Inside a soft drinking mouthpiece, this piece is the valve's moving part. Distances run from the axis of the elbow behind it.

- Elbow: a bore of 8.2 to 8.45 mm, open at 23, whose end face must stop the core after 2 mm of travel. It has two opposite windows, 3.0 mm wide, from 17 to 21.3.
- Spring: 7.6 mm across, from 10.5 to 19 at rest, pushing outward with 1.5 to 2.8 N.
- Sleeve: 13.4 mm bore, narrowing to 12.4 mm at 29.3 to 30.0; a rib of 11.2 mm bore at 30.5 to 31.2, which teeth squeeze inward from any side; then 14.2 mm bore. The outlet's soft lip, 7 mm inside and 8.6 mm outside, faces back at 38.8.
- Squeezing the rib must push the core back. At rest it seals the lip at 0.2 bar.
- Passes 0.4 L/min.
- If the sleeve tears off, core and spring must stay in the elbow.
- Food contact; 100,000 a year.

Teeth push inward and the core must move lengthwise, so it needs a cone. Mine drops from an 11.8 mm rim to a 6.4 mm waist in 2 mm, a slope of 53°, steep enough that wet silicone shouldn't lock on it. It starts at 30.2, just behind the sleeve's rib.

The 12.4 mm head covers the lip and presses 0.4 mm into it. Its rear edge is rounded by 1.2 mm, because a bite draws the sleeve over it. The 12.4 mm flange stands 2 mm off the elbow's end and stops the stroke there.

Water comes through the hollow middle, 4.2 mm at its narrowest or 14 mm², and leaves by two windows in the waist.

A slot makes two spring legs of the tail. Each has a catch that snaps into an elbow window, 0.6 mm deep, with room for the stroke. Those legs and the sliding call for acetal, injection moulded, with a slide that keeps the parting line off the sealing face.

CAD program (CadQuery, mm):

```python
"""Bite core. A hollow spool: flange, cone, waist and a broad head. Teeth press the sleeve on the cone and wedge the head back off the seat; water leaves by the windows.
z = 0 is the flange's rear face, 25 mm from the elbow's axis with the valve at rest; z runs toward the outlet."""

import cadquery as cq

DRAFT = 0.6
PLAY = 0.2
SPIGOT_END_X = 23
SEAT_X = 38.8
SEAT_SQUEEZE = 0.4
BITE_LIFT = 2
CORE_RIM_D, CORE_RIM_Z, CORE_RIM, CORE_CONE, CORE_WAIST_D = 11.8, 3.6, 1.6, 2, 6.4  # the cone slopes 53 degrees, too steep for silicone to lock
CORE_D, CORE_FLANGE_T, CORE_HEAD_T, CORE_HEAD_EDGE = 12.4, 2, 2.8, 0.6
CORE_HEAD_R = 1.2  # the head's rear edge, over which a bite draws the sleeve
CORE_BORE, CORE_WINDOW_W, CORE_SLOT_W = 4.2, 3.2, 3.6
CATCH = 0.8
CATCH_W = 2.8
CATCH_L = 1.9
BITE_SPRING_D = 7.6
BITE_SPRING_L = 8.5
BITE_SPRING_X = 10.5
CORE_X = SPIGOT_END_X + BITE_LIFT
CORE_L = SEAT_X + SEAT_SQUEEZE - CORE_X
CORE_TAIL, CORE_NECK = BITE_SPRING_X + BITE_SPRING_L - CORE_X, CORE_L - CORE_HEAD_T


def turned(outline):
    """Revolves an outline of (diameter, height) about the plane's y axis."""
    return cq.Workplane("XZ").polyline([(d / 2, z) for d, z in outline]).close().revolve(360, (0, 0, 0), (0, 1, 0))


def core_hollow():
    return turned([(0, CORE_TAIL), (CORE_BORE + 1.4, CORE_TAIL), (CORE_BORE + 1, CORE_RIM_Z), (CORE_BORE + 0.15, CORE_RIM_Z + CORE_RIM),
                   (CORE_BORE, CORE_NECK + 0.8), (0, CORE_NECK + 0.8)])


def opening(width, height, radius, top):
    """A rounded opening across the core, drafted outwards both ways from the middle."""
    outline = cq.Sketch().rect(width, height).vertices().fillet(radius)
    return cq.Workplane("XZ", origin=(0, 0, top - height / 2)).placeSketch(outline).extrude(CORE_D, both=True, taper=-DRAFT)


tail, cone = BITE_SPRING_D + 2 * PLAY, CORE_RIM_Z + CORE_RIM
core = turned([(0, CORE_TAIL), (tail - 0.4, CORE_TAIL), (tail, CORE_TAIL + 0.4), (tail, -0.05), (CORE_D, 0.02), (CORE_D, CORE_FLANGE_T),
               (tail, CORE_FLANGE_T + 0.1), (tail, CORE_RIM_Z - 0.1), (CORE_RIM_D, CORE_RIM_Z), (CORE_RIM_D, cone), (CORE_WAIST_D, cone + CORE_CONE),
               (CORE_WAIST_D, CORE_NECK - 0.1), (CORE_D, CORE_NECK),
               (CORE_D, CORE_L - CORE_HEAD_EDGE), (CORE_D - 2 * CORE_HEAD_EDGE, CORE_L), (0, CORE_L)])
core = core.edges("%CIRCLE").edges(cq.selectors.NearestToPointSelector((0, 0, CORE_NECK))).fillet(CORE_HEAD_R)

# two catches keep core and spring in the elbow, should the sleeve be torn off
catch = [(tail / 2 - 0.4, CORE_TAIL), (tail / 2 + CATCH, CORE_TAIL + CATCH_L - 0.3), (tail / 2 + CATCH, CORE_TAIL + CATCH_L)]
catches = (
    cq.Workplane("XZ")
    .polyline(catch + [(-x, z) for x, z in reversed(catch)])
    .close()
    .extrude(CATCH_W / 2, both=True)
)
core = core.union(catches).cut(core_hollow())

# the windows, and a slot that makes two spring legs of the tail
core = core.cut(opening(CORE_WINDOW_W, CORE_NECK - cone - CORE_CONE - 0.3, 0.6, CORE_NECK - 0.2))
core = core.cut(opening(CORE_SLOT_W, CORE_L, 1, CORE_RIM_Z - 0.3))

result = core
```
